- Retains a pair of tapered roller bearings on the free end of a robot's pivot pin.
- Datum: the outer face of the outer bearing's inner ring, outward positive.
- That ring has a 50 mm bore. The pin ends 0.5 mm below the datum, has an M12 thread in its end, and carries a shim ring, 40 x 50 mm, which sets the preload.
- A lip seal for a 60 mm shaft lies from 0.5 to 8.5 mm, in an 80 mm bore.
- The housing's face is at 9 mm; the housing swings against the pin.
- Carton dust and some splashing.
- Room: 100 mm across, up to 20 mm.
- 2,400 a year.

One turned piece does three jobs: it clamps the ring, gives the seal its track and shields the seal.

C45 bar is hard enough for a seal that only swings, and cheaper than an alloy steel.

- The plate bears on both the bearing's inner ring and the shim. Tightening therefore stops at the preload that the shim sets, whatever the fitter's arm.
- A 59.98 mm land, 10 mm long, passes right under the seal.
- Beyond it, an 88 mm brim, 4 mm thick, covers the 80 mm bore. It runs 1 mm clear of the housing and keeps direct dust and splashes off the lip.
- The single M12 screw is countersunk, so nothing stands out to catch a sleeve or a hose.

CAD program (build123d, mm):

```python
"""End plate."""

import math
from build123d import *

LEAD_IN = 1
PLAY = 0.02
CLEAR = {3: 3.4, 4: 4.5, 5: 5.5, 6: 6.6, 8: 9, 10: 11, 12: 13.5, 16: 17.5, 20: 22}  # ISO 273
PIVOT = dict(journal=50, seat=80, width=20, shank=60, seal=8, relief=70, flange=104, flange_t=16, circle=82, screw=8)  # ISO 355 32010
END_PLATE_T, END_BRIM, END_SCREW, END_SINK = 14, (88, 4), 12, 27


def broken(outline, *which, size=LEAD_IN):
    """An outline of corners (diameter, z) with a chamfer at the corners of these numbers."""
    result = []
    for k, (d, z) in enumerate(outline):
        if k not in which:
            result.append((d, z))
            continue
        for e, w in (outline[k - 1], outline[(k + 1) % len(outline)]):
            run = math.hypot((e - d) / 2, w - z)
            result.append((d + (e - d) * size / run, z + (w - z) * size / run))
    return result


END_PLATE = broken([(CLEAR[END_SCREW], 0), (PIVOT["shank"] - PLAY, 0), (PIVOT["shank"] - PLAY, END_PLATE_T - END_BRIM[1]), (END_BRIM[0], END_PLATE_T - END_BRIM[1]), (END_BRIM[0], END_PLATE_T),
                    (END_SINK, END_PLATE_T), (CLEAR[END_SCREW], END_PLATE_T - (END_SINK - CLEAR[END_SCREW]) / 2)], 1, 4)
outline = END_PLATE

with BuildPart() as piece:
    with BuildSketch(Plane.XZ):
        Polygon(*[(d / 2, z) for d, z in outline], align=None)
    revolve(axis=Axis.Z)

result = piece.part
```
